- A removable lid on top of a foam fuselage, over a 3 W video transmitter that needs cooling air in flight.
- Datum: middle of the lid's front edge, on its top surface; distances run aft and down.
- Fuselage opening: 32 mm wide, from 3 to 47.5 mm aft. Round it lies a shallow recess 50.7 mm long. Its floor is arched to a radius of 70 mm, 1.6 mm down in the middle, and runs out through the flatter back 22 to 24 mm to each side.
- Behind it, a notch 12.6 mm wide runs on to 60.6 mm.
- Ahead, a pocket 12.6 mm wide reaches 5.6 mm forward under the foam, its roof 4.85 mm down.
- M3 nut: 56 mm aft, its plate 9 mm down.
- Transmitter: 25 × 25 × 5 mm, centred 22 mm aft, top 9 mm down.
- Strong sun, dew, 100 km/h.
- 6,000 a year.

Sun on a dark lid above a warm transmitter rules out a plastic that ages in daylight, so I use ASA. The scoop, boss and hook make it an injection moulding.

The lid is 38.5 × 50.5 mm and 1.6 mm thick, arched to 70 mm so that it beds on the floor of the recess. It isn't flush: the recess is wider than the lid, so the long edges stand 1.6 mm above the foam beside them, and the middle of the front edge stands just under 1 mm above the back. A scoop up to 4.6 mm high faces forward and leads air down through an opening above the front part of the transmitter.

One screw is enough, because a toe 11.4 mm wide hooks 5 mm under the foam in front. At the rear a 12 mm tab carries the screw. Its boss reaches down 9 mm and bears on the nut's plate, so tightening doesn't crush foam. Two ribs, 1.3 mm thick, run from the lid into the tab and stiffen that narrow neck.

The lid also has four 2.5 mm holes, an 8 mm hole for an antenna socket, and notches and a slot at the rear edge.

CAD program (build123d, mm):

```python
"""Transmitter plate."""

import math
from functools import cache
from build123d import *

DRAFT = 1
PLATE, PLATE_T, PLATE_CROWN_R, PLATE_TAB = (38.5, 50.5), 1.6, 70, (12, 60)
PLATE_HOLES = [(-14, 12), (14, 12), (-12.5, 38), (12.5, 38)]
PLATE_SCREW_Y, PLATE_BOSS_Z = 56, -9
PLATE_TOE = (12, 5, -5)  # hooks under the foam ahead: width, length, z of its top
PLATE_RIB = (4.6, 5.9, 40, 59.5, -5)  # x and y of a rib from the plate into its tab, z of its edge
SCOOP = [(6.5, 9.5, 3.6), (14, 9.5, 4.6), (24, 8.5, 3.2), (36, 6, -0.2)]  # y, half width, height


def rect(a0, a1, b0, b1):
    return [(a0, b0), (a1, b0), (a1, b1), (a0, b1)]


def both_sides(points):
    """A whole outline from its half at +x."""
    return points + [(-x, y) for x, y in points[::-1]]


def prism(plane, points, amount, r=0, taper=0, both=False):
    with BuildPart() as block:
        with BuildSketch(plane) as outline:
            Polygon(*points, align=None)
            if r:
                fillet(outline.vertices(), r)
        extrude(amount=amount, dir=plane.z_dir, both=both)
        if taper:
            walls = [f for f in block.faces() if abs(f.normal_at().dot(plane.z_dir)) < 0.5]
            draft(walls, plane, math.copysign(taper, taper * amount))
    return block.part.solid()


def cone(at, way, d, length, taper=DRAFT):
    """A drafted pin that is d across at its foot."""
    plane = Plane(at, (-1, 0, 0), way) if tuple(way) == (0, 1, 0) else Plane(at, z_dir=way)
    if not taper:
        return Solid.make_cylinder(d / 2, length, plane)
    return Solid.make_cone(d / 2, d / 2 - length * math.tan(math.radians(taper)), length, plane)


def plate_crown(drop, y0, y1):
    """The arched face of the transmitter plate, lowered by drop, and all below it."""
    return cone((0, y0, -PLATE_CROWN_R - drop), (0, 1, 0), 2 * PLATE_CROWN_R, y1 - y0, 0)


def scoop(wall=0):
    """The air scoop on the transmitter plate."""
    sections = []
    for y, half, high in SCOOP:
        a, b = half - wall, high - wall
        arch = Edge.make_three_point_arc((-a, y, -2.5), (0, y, b), (a, y, -2.5))
        sections.append(Wire([arch, Edge.make_line((a, y, -2.5), (-a, y, -2.5))]))
    return Solid.make_loft(sections)


def plate_openings():
    with BuildSketch(Plane.XY.offset(8)) as openings:
        Polygon(*both_sides([(9.5, 4.5), (6.5, 12.5)]), align=None)
        fillet(openings.vertices(), 1)
        with Locations(*PLATE_HOLES):
            Circle(1.25)
        with Locations((0, 41.5)):  # antenna socket
            Circle(4)
        with Locations((-12.4, PLATE[1]), (12.4, PLATE[1])):
            SlotOverall(18, 5.5, rotation=90)
        with Locations((0, PLATE[1] - 1.7)):
            SlotOverall(9.6, 2.6)
    return openings.sketch


@cache
def make_transmitter_plate():
    width, length = PLATE
    with BuildPart() as plate:
        add(plate_crown(0, 0, PLATE_TAB[1]))
        add(plate_crown(PLATE_T, -1, PLATE_TAB[1] + 1), mode=Mode.SUBTRACT)
        add(prism(Plane.XY.offset(-6), both_sides([(width / 2, 0), (width / 2, length), (PLATE_TAB[0] / 2, length), (PLATE_TAB[0] / 2, PLATE_TAB[1])]), 8), mode=Mode.INTERSECT)
        add(scoop().cut(plate_crown(PLATE_T / 2, 0, length)))
        add(scoop(PLATE_T).split(Plane.XZ.offset(-SCOOP[2][0] - 3)), mode=Mode.SUBTRACT)
        add(cone((0, PLATE_SCREW_Y, -1), (0, 0, -1), 6.8, -1 - PLATE_BOSS_Z))  # boss that bears on the nut plate
        add(cone((0, PLATE_SCREW_Y, 0.1), (0, 0, -1), 3.6, 0.1 - PLATE_BOSS_Z), mode=Mode.SUBTRACT)
        toe, reach, top = PLATE_TOE
        add(prism(Plane.XY.offset(-1), rect(-toe / 2, toe / 2, 0.1, 0.1 + PLATE_T), top + 1 - PLATE_T, 0, DRAFT))
        add(prism(Plane.XY.offset(top), rect(-toe / 2 + 0.3, toe / 2 - 0.3, -reach, 1), -PLATE_T))
        x0, x1, y0, y1, edge = PLATE_RIB
        add([prism(Plane.XY.offset(-1), rect(*sorted((side * x0, side * x1)), y0, y1), edge + 1, 0, DRAFT) for side in (1, -1)])
        extrude(plate_openings(), amount=-14, mode=Mode.SUBTRACT)
    return plate.part


result = make_transmitter_plate()
```
